- Stops a battery from sliding lengthwise off the top deck of a small walking robot, even when somebody carries the robot nose down.
- Battery: 170 g, 108 mm long. Its top is 24.5 mm above the deck, and its middle 1 mm forward of the deck's centre.
- Two cross ribs, 3 mm thick, stand 9 mm before and behind that centre and hold the battery down. On the centre line each is solid only from 27.5 to 30.5 mm above the deck; below that it has a 3.2 mm slot.
- This part must not press on the battery's top, and must lift off together with the cross ribs.
- The deck is 3 mm thick and may be pierced. A screw head 5.6 mm across lies in it 65 mm forward of centre; keep off it.
- Indoor use; one a year.

Nose down, the battery pushes with 0.17 x 9.81 = 1.7 N, so a thin arch standing on edge is enough. It is routed from 3 mm MDF.

The opening is 113 mm long for the 108 mm battery. With the battery 1 mm forward, that leaves 1.5 mm in front and 3.5 mm behind. It is 25 mm high, 0.5 mm above the battery, so only the cross ribs press on it. Legs 5.5 mm wide bring the length to 124 mm, and the front end just misses the screw head.

Two notches 3 mm deep in the top edge drop the rib under the solid part of the cross ribs. Glued there, the three lift off as one and the rib needs no screws. About 2.3 mm of board remains under each notch, which is the thinnest place.

A 3 x 3 mm tab under each leg carries the push into the deck, at 1.7 / 9 = 0.2 MPa.

The model, in CadQuery:

```python
"""Long rib. Arches over the battery from end to end. It is halved under the cross ribs, whose screws hold it down; its tabs take the pack's push.
Drawn lying flat: x runs along the deck from its centre, y is the height above the deck, and z goes through the sheet."""

import math
import cadquery as cq

SHEET = 3
PLAY = 0.2  # of a tab in its mortise
TAB = 3
LEAD_IN = 0.3
CORNER_R = 0.6  # inside corners and their reliefs, for a 1 mm router cutter
PACK_H = 21
PAD_FITTED = 3.5
CAGE_H, CAGE_R, CAGE_INNER_R = 30.5, 8, 3
CAGE_OPEN = PAD_FITTED + PACK_H
LONG_RIB_CLEAR = 0.5  # over the pack, so that only the cross ribs take the push of the foam pad under it
LONG_RIB_L, LONG_RIB_LEG = 124, 5.5
CROSS_RIB_Y = 9
HALVING_Z = (CAGE_OPEN + CAGE_H) / 2
LONG_TAB_Y = (LONG_RIB_L - LONG_RIB_LEG) / 2
RELIEF = CORNER_R / math.sqrt(2)


def mortise(length=TAB + PLAY, width=SHEET + PLAY):
    """A square hole with a cutter relief in each corner."""
    return (
        cq.Workplane("XY")
        .rect(length, width)
        .extrude(SHEET)
        .rarray(length - 2 * RELIEF, width - 2 * RELIEF, 2, 2)
        .circle(CORNER_R)
        .extrude(SHEET)
    )


def tab():
    """Stands on an edge along x and points to +y, with a lead-in."""
    return (
        cq.Workplane("XY")
        .rect(TAB, SHEET, centered=(True, False))
        .extrude(SHEET)
        .edges("|Z and >Y")
        .chamfer(LEAD_IN)
    )


def tab_reliefs():
    return (
        cq.Workplane("XY")
        .pushPoints([(-TAB / 2 - RELIEF, RELIEF), (TAB / 2 + RELIEF, RELIEF)])
        .circle(CORNER_R)
        .extrude(SHEET)
    )


opening = (
    cq.Workplane("XY")
    .rect(LONG_RIB_L - 2 * LONG_RIB_LEG, 2 * (CAGE_OPEN + LONG_RIB_CLEAR))
    .extrude(SHEET)
    .edges("|Z")
    .fillet(CAGE_INNER_R)
)

rib = (
    cq.Workplane("XY")
    .rect(LONG_RIB_L, CAGE_H, centered=(True, False))
    .extrude(SHEET)
    .edges("|Z and >Y")
    .fillet(CAGE_R)
    .cut(opening)
)

for x in (-CROSS_RIB_Y, CROSS_RIB_Y):
    rib = rib.cut(mortise(width=2 * (CAGE_H - HALVING_Z)).translate((x, CAGE_H, 0)))

for x in (-LONG_TAB_Y, LONG_TAB_Y):
    rib = rib.union(tab().rotate((0, 0, 0), (0, 0, 1), 180).translate((x, 0, 0)))
    rib = rib.cut(tab_reliefs().rotate((0, 0, 0), (0, 0, 1), 180).translate((x, 0, 0)))

result = rib
```
